- Edge ring for a drum-shaped workshop stand that holds a ceramic heat shield, nose down. One ring sits on top and one at the bottom.
- Drum: 1 mm sheet, 342 mm mean diameter, 130 mm high.
- Shield: a brittle 45° cone. Its tip lies 114 mm below the circle where the cone is 300 mm across, and must stay at least 15 mm off the bench.
- Load: about 40 N, at rest, indoors.
- The whole stand must stay within 400 mm across.
- Eight rings a year.

One ring that works at both ends saves a second drawing and setup. It is milled from ABS, which gives more than metal and is less likely to chip the shield.

The ring is 292 mm inside, 348 mm outside and 7 mm thick. A groove 2 mm wide and 4 mm deep takes the drum's edge, with 0.5 mm a side for adhesive. Each ring thus adds 3 mm, and the stand is 136 mm high.

The inner edge has a 4 mm bevel at 45°, so the cone rests on a band and not on a sharp corner. The band ends at 300 mm diameter, which leaves the tip 136 - 114 = 22 mm above the bench. At the bottom the same face lies flat on the bench. The outer edge is bevelled 1.5 mm.

The model, in OpenSCAD:

```openscad
// Stand ring.

$fn = 360;

drum_r = 171;
ring_in = 146;
ring_out = 174;
ring_t = 7;
ring_seat = 4;
ring_edge = 1.5;
groove_w = 2;  // takes the drum's edge
groove_deep = 4;

a = drum_r - groove_w / 2;
b = drum_r + groove_w / 2;

module ring() {
    rotate_extrude()
        polygon([
            [ring_in, 0],
            [a, 0],
            [a, groove_deep],
            [b, groove_deep],
            [b, 0],
            [ring_out, 0],
            [ring_out, ring_t - ring_edge],
            [ring_out - ring_edge, ring_t],
            [ring_in + ring_seat, ring_t],
            [ring_in, ring_t - ring_seat]
        ]);
}

ring();
```
